A bag frame hangs on the front of a robot's neck and folds upward for stowing. This part carries its pivot and stops it at both ends.

Datum: the pivot's axis; x forward, z up, in mm.
- Neck: steel tube, 18 across, gently curved. Its front line runs through x -28.6, z -11 and x -18.7, z 12.4.
- Pivot: a 10 mm shank in a lined bush of 12 outside diameter.
- The frame's two jaws stand 20.1 apart. Between them also go two friction washers of 1.6 and a disc spring of about 1.
- In use, a flat face of the frame stands upright 11 ahead of the pivot, and reaches down to z -16.5. The frame must stop there, and again after turning up 55 degrees.
- Load: 35 N m downward on the frame, at times from one side.

Yearly need: 1,000.

The stop has little height to work with, which settles the material. The lower face, the chin, touches the frame between 9.5 and 15 mm below the pivot, so 35 N m becomes 35 / 0.01225 = 2.9 kN. On 15 x 5.5 mm that is 35 MPa: easy for S355, which also welds to the neck tube.

A thickness of 15 mm uses the room between the jaws and gives the bush its length. The stop's force then presses it with 19 MPa, before a one-sided load tips it.

The outline is laser cut. Only the chin stands at 11 mm; the nose above it is set back by 0.6, so the frame seats low, where the lever is longest. A brow at the top, also 11 mm from the pivot but turned by 55 degrees, stops the folded frame. The bush's hole is reamed after welding, in a jig that rests on the chin, so that pivot and stop agree.

The model, in FreeCAD:

```python
"""Hoop lug, for the bag frame with its two hoops. It is drawn flat about the pivot: x is forward, y is up, and z runs through the thickness from the left face.
hoop_pin and neck_foot are places in the robot, from the floor under its axle."""

import math
import FreeCAD as App
import Part
from FreeCAD import Vector

hoop_pin, hoop_fold = (-343, 274), 55  # x, z; degrees upward, 3 short of the hoops touching the neck
neck_foot = (-406, 174)
neck_heading = 80
neck_bends = ((480, 35), (365, 60))  # radius, degrees
spine_bends = (neck_bends[0], (120, 23))
spine_d = 18
lug_t = 15
lug_nose = 11
lug_root = (96, 122)
lug_chin = (-16, -9.5)
lug_relief = 0.6
pivot_bush_d = 12


def tan(degrees):
    return math.tan(math.radians(degrees))


def way(degrees, r=1.0):
    return Vector(r * math.cos(math.radians(degrees)), r * math.sin(math.radians(degrees)), 0)


def outline(corners):
    """A closed wire of lines and arcs through corners (a, b, radius)."""
    points = [Vector(c[0], c[1], 0) for c in corners]
    stops = []
    for k, (p, c) in enumerate(zip(points, corners)):
        u, v = (p - points[k - 1]).normalize(), (points[(k + 1) % len(points)] - p).normalize()
        turn = u.getAngle(v)
        r = c[2] if len(c) > 2 else 0
        run = r * math.tan(turn / 2)
        stops.append((p - u * run, p + (v - u).normalize() * (r * (1 / math.cos(turn / 2) - 1)), p + v * run) if r > 0 else (p,))
    edges = []
    for a, b in zip(stops, stops[1:] + stops[:1]):
        if len(a) > 1:
            edges.append(Part.Arc(*a).toShape())
        edges.append(Part.makeLine(a[-1], b[0]))
    return Part.Wire(edges)


def station(bends, s):
    """The point s along the neck or spine in the side view, and the heading there."""
    p, heading = Vector(neck_foot[0], neck_foot[1], 0), neck_heading
    for r, turn in bends:
        t = max(min(math.degrees(s / r), turn), 0)
        p, heading, s = p + way(heading - t / 2, 2 * r * math.sin(math.radians(t / 2))), heading - t, s - r * math.radians(t)
    return p + way(heading, s), heading


def lug_corners():
    """About the hoop's pin: the chin stops the hoops level, the brow stops them folded."""
    root = []
    for s in lug_root:
        p, heading = station(spine_bends, s)
        root.append(p + way(heading - 90, spine_d / 2) - Vector(hoop_pin[0], hoop_pin[1], 0))
    brow = way(hoop_fold, lug_nose) + way(hoop_fold + 90, 11)
    nose = lug_nose - lug_relief
    return [(root[0].x, root[0].y), (lug_nose, lug_chin[0], 1), (lug_nose, lug_chin[1]), (nose, lug_chin[1] + 2), (nose, lug_nose * tan(hoop_fold / 2), nose), (brow.x, brow.y, 2), (root[1].x, root[1].y)]


lug = Part.Face(outline(lug_corners())).extrude(Vector(0, 0, lug_t))
lug = lug.cut(Part.makeCylinder(pivot_bush_d / 2, lug_t))

result = lug
Part.show(result)
```
